People climb onto a cart's deck by a low step in a corner between two upright walls. Design the plate they tread on.

Datum: the corner where the walls meet.

- Both walls are steel, for welding. One runs along x, the other along y.
- A folded riser, 6 mm thick, closes the step's other two sides. Its outer faces stand at x = 590 and y = 330, its outer corner has a radius of 14, and its top edge is 204 above the floor.
- Load: one person with a tool, 1.5 kN on one foot anywhere.
- The plate may stand out at most 10 mm past the riser, where shins pass.
- Two a year: one for each end of the cart, in mirrored corners.

The tread has support on all four sides, so it can be thin. Take only the short way across, 324 mm clear, with the foot's load on a strip 300 mm wide: 1,500 × 324 / 4 = 121 N m, over 1,800 mm³, gives 68 MPa in a 6 mm plate. That suits S235.

It measures 596 × 336 mm and stands 6 mm past the riser on both open sides, which leaves a ledge under it for a fillet weld. The free corner is rounded to 14, so that nobody catches a shin on a point.

The plate is laser-cut and flat, with no folds or holes. Turned over, it fits the mirrored corner, so one drawing serves both.

On smooth steel a wet or oily sole slips, so the whole top gets a gritted anti-slip coat. It is laid on after welding, whose heat would burn it, and until then the plate can be turned either way up.

CAD program (CadQuery, mm):

```python
"""Step tread, in the cart's x and y. The walls' corner is at x = 2130, y = -130, and the brief's x and y run from there toward -x and -y; z = 0 is the plate's underside."""

import cadquery as cq

FRONT_Y = -130
STEP_X = 1540
STEP_T = 6
STEP_R = 8
COL_X0 = 2130
COL_Y = -335
COL_D = 250
COL_Y0 = COL_Y - COL_D / 2

result = (
    cq.Workplane("XY")
    .moveTo(STEP_X - STEP_T, COL_Y0 - STEP_T)
    .rect(COL_X0 - STEP_X + STEP_T, FRONT_Y - COL_Y0 + STEP_T, centered=False)
    .extrude(STEP_T)  # the top gets a gritted anti-slip coat after welding
    .edges("|Z and <X and <Y")
    .fillet(STEP_R + STEP_T)
)
```
